A linear axis, 400 a year for dry rooms, needs the moving piece that takes thrust from its ball nut and presents the work face, loaded there by 392 N down and 1,170 N along travel. From the screw's axis (y, z) and the piece's middle (x), in mm, the work plate lies at z 30 with M5 at x ±33, y ±50.5 and 4 mm pins at x 0, y ±50.5; the nut's 34 body enters at x −45, its flange 57 wide and 34 high, with M5 on a 45 circle at 30° above and below horizontal. Underneath, a 70 wide saddle reaches z −1 from x −32.5 to 27, tapped M5 at x ±20, y ±28, with 4 mm dowels at x 0, y ±28, above a guide whose top is z −20; the bed's walls reach y ±47.5, z 1, and a motor cover starts at y 57.5. An outside sensor flag needs two M3 at x ±4.5, z 8.5 in the side at y −55.

The work screws lie outside the bed's walls, so the section needs wings. A 6063-T6 extrusion gives wings, trough and nut bore in one 90 mm length, and only the functional faces are milled.

The wings are 9 mm thick, which leaves 2 mm beside each M5 thread. At y 55 they miss the motor cover by 2.5 mm, and they pass 3 mm above the bed.

Below the axis the section is milled away to seat on the saddle, except for the last 12 mm. That keel reaches down round the nut to z −17, so the whole flange and all four screws bear on one face, each screw taking about 290 N. Nut face, underside and dowel holes are cut in one set-up to stay square.

The bore is 35 mm for a 34 mm nut, so the nut can find the screw's line before it is tightened. The saddle's screws sink into deep counterbores with 6 mm of metal under their heads.

CAD program (CadQuery, mm):

```python
"""Slider. x = 0 is its middle and y = 0 the screw, but z = 0 is the underside of the whole axis, 61 below the screw. Far is -x, near is -y."""

from math import cos, radians, sin, sqrt
import cadquery as cq

SCREW_Z = 61
SLIDER_L, SLIDER_W, SLIDER_TOP, WING_H = 90, 110, 91, 26
WING_T, WING_R = 9, 4
TROUGH_Y, TROUGH_Z = 29, 73
HUMP_Y, HUMP_Z, CROWN_R = 23.5, 80, 21.5
SPLIT_Z = 60  # between slider and saddle
NUT_WAY_D = 35  # the nut centres itself on the screw before it is tightened
KEEL_L, KEEL_Z, KEEL_MOUTH = 12, 44, 20  # the slider's far end reaches down round the nut, whose whole flange seats on this one face
WING_HOLES = (66, 101)
TIE_HOLES = (40, 56)
FLAG_HOLE_PITCH, FLAG_HOLE_Z = 9, 69.5  # on the near wing, for an outside flag
PIN_L = 16
PIN_OUT = 7
SADDLE_W = 70
NUT_CIRCLE = 45
PITCH = {3: 0.5, 5: 0.8}
CLEARANCE = {5: 5.5}
DOWEL_L = 12
DOWEL_TIGHT = 3.98
DOWEL_SLIP = 4.02
REAM_STOCK = 0.2
EDGE = 0.3
RIGHT = (1, 0, 0)
BACK = (0, 1, 0)
UP = (0, 0, 1)
DOWN = (0, 0, -1)


# Half the section of each kind of hole, as radius and depth.
def blind(d, depth, drill_d, drill_depth):
    r, core = d / 2, drill_d / 2
    return [(0, 0), (r + EDGE, 0), (r, EDGE), (r, depth), (core, depth), (core, drill_depth), (0, drill_depth + 0.6 * core)]


def tapped(d, depth):
    return blind(d, depth, d - PITCH[d], depth + 3 * PITCH[d])


def tapped_through(d, wall):
    return [(0, 0), (d / 2 + EDGE, 0), (d / 2, EDGE), (d / 2, wall), (0, wall)]


def reamed(d, depth):
    return blind(d, depth, round(d) - REAM_STOCK, depth + 1)


def clear(screw, wall, sink_d, sink_depth):
    r = CLEARANCE[screw] / 2
    return [(0, 0), (sink_d / 2, 0), (sink_d / 2, sink_depth), (r, sink_depth), (r, wall), (0, wall)]


def pair(pitch, middle=0):
    return (middle - pitch / 2, middle + pitch / 2)


def grid(a, b):
    return [(u, v) for u in pair(a) for v in pair(b)]


def circle(d, angles, u=0, v=0):
    return [(u + d / 2 * cos(radians(a)), v + d / 2 * sin(radians(a))) for a in angles]


def on_z(z, points):
    return [(x, y, z) for x, y in points]


def rounded(body, r, *corners):
    """Fillets the lengthwise edges at the corners (y, z), on both sides."""
    return (
        body.edges("|X")
        .filter(lambda e: any(abs(abs(e.Center().y) - y) < 0.01 and abs(e.Center().z - z) < 0.01 for y, z in corners))
        .fillet(r)
    )


def drill(body, section, mouths, into):
    """Cuts like holes in one face."""
    tool = cq.Workplane("XZ").polyline(section).close().revolve(360, (0, 0, 0), (0, 1, 0)).val()
    for p in mouths:
        body = body.cut(cq.Workplane(obj=tool.moved(cq.Location(cq.Plane(origin=p, normal=into)))))
    return body


# The winged extrusion, as deep as the keel
side, wing, under = SLIDER_W / 2, SLIDER_W / 2 - WING_T, SLIDER_TOP - WING_H
crown_y = sqrt(CROWN_R**2 - (HUMP_Z - SCREW_Z) ** 2)
half = [
    (SADDLE_W / 2, KEEL_Z),
    (SADDLE_W / 2, under),
    (side, under),
    (side, SLIDER_TOP),
    (wing, SLIDER_TOP),
    (wing, TROUGH_Z),
    (TROUGH_Y, TROUGH_Z),
    (HUMP_Y, HUMP_Z),
]
slider = (
    cq.Workplane("YZ")
    .polyline(half + [(crown_y, HUMP_Z)])
    .threePointArc((0, SCREW_Z + CROWN_R), (-crown_y, HUMP_Z))
    .polyline([(-y, z) for y, z in reversed(half)], includeCurrent=True)
    .close()
    .extrude(SLIDER_L / 2, both=True)
)
slider = rounded(slider, 1, (SADDLE_W / 2, KEEL_Z), (SADDLE_W / 2, under), (TROUGH_Y, TROUGH_Z), (HUMP_Y, HUMP_Z))
slider = rounded(slider, WING_R, (side, under))
slider = rounded(slider, 1.5, (wing, TROUGH_Z))
slider = rounded(slider, 12, (crown_y, HUMP_Z))

# Way for the nut, open downward
mouth_z = SCREW_Z - sqrt((NUT_WAY_D / 2) ** 2 - (KEEL_MOUTH / 2) ** 2)
nut_way = (
    cq.Workplane("YZ")
    .moveTo(KEEL_MOUTH / 2, SCREW_Z - NUT_WAY_D)
    .lineTo(KEEL_MOUTH / 2, mouth_z)
    .threePointArc((0, SCREW_Z + NUT_WAY_D / 2), (-KEEL_MOUTH / 2, mouth_z))
    .lineTo(-KEEL_MOUTH / 2, SCREW_Z - NUT_WAY_D)
    .close()
    .extrude(SLIDER_L, both=True)
)
slider = rounded(slider.cut(nut_way), 0.5, (KEEL_MOUTH / 2, KEEL_Z), (KEEL_MOUTH / 2, mouth_z))

# seat on the saddle
slider = slider.cut(
    cq.Workplane("XY")
    .box(SLIDER_L - KEEL_L, SADDLE_W, SPLIT_Z - KEEL_Z, centered=(False, True, False))
    .translate((KEEL_L - SLIDER_L / 2, 0, KEEL_Z))
)

# work screws and pins
slider = drill(slider, tapped(5, 10), on_z(SLIDER_TOP, grid(*WING_HOLES)), DOWN)
slider = drill(slider, reamed(DOWEL_TIGHT, PIN_L - PIN_OUT), [(0, y, SLIDER_TOP) for y in pair(WING_HOLES[1])], DOWN)

# saddle screws and dowels
slider = drill(slider, clear(5, HUMP_Z - SPLIT_Z, 10, 14), on_z(HUMP_Z, grid(*TIE_HOLES)), DOWN)
slider = drill(slider, reamed(DOWEL_SLIP, DOWEL_L / 2 + 1), [(0, y, SPLIT_Z) for y in pair(TIE_HOLES[1])], UP)

# nut screws, the lower two through the keel
slider = drill(slider, tapped(5, 13), [(-SLIDER_L / 2, y, z) for y, z in circle(NUT_CIRCLE, (30, 150), v=SCREW_Z)], RIGHT)
slider = drill(slider, tapped_through(5, KEEL_L), [(-SLIDER_L / 2, y, z) for y, z in circle(NUT_CIRCLE, (210, 330), v=SCREW_Z)], RIGHT)

# outside flag screws
slider = drill(slider, tapped(3, 5), [(x, -SLIDER_W / 2, FLAG_HOLE_Z) for x in pair(FLAG_HOLE_PITCH)], BACK)

result = slider
```
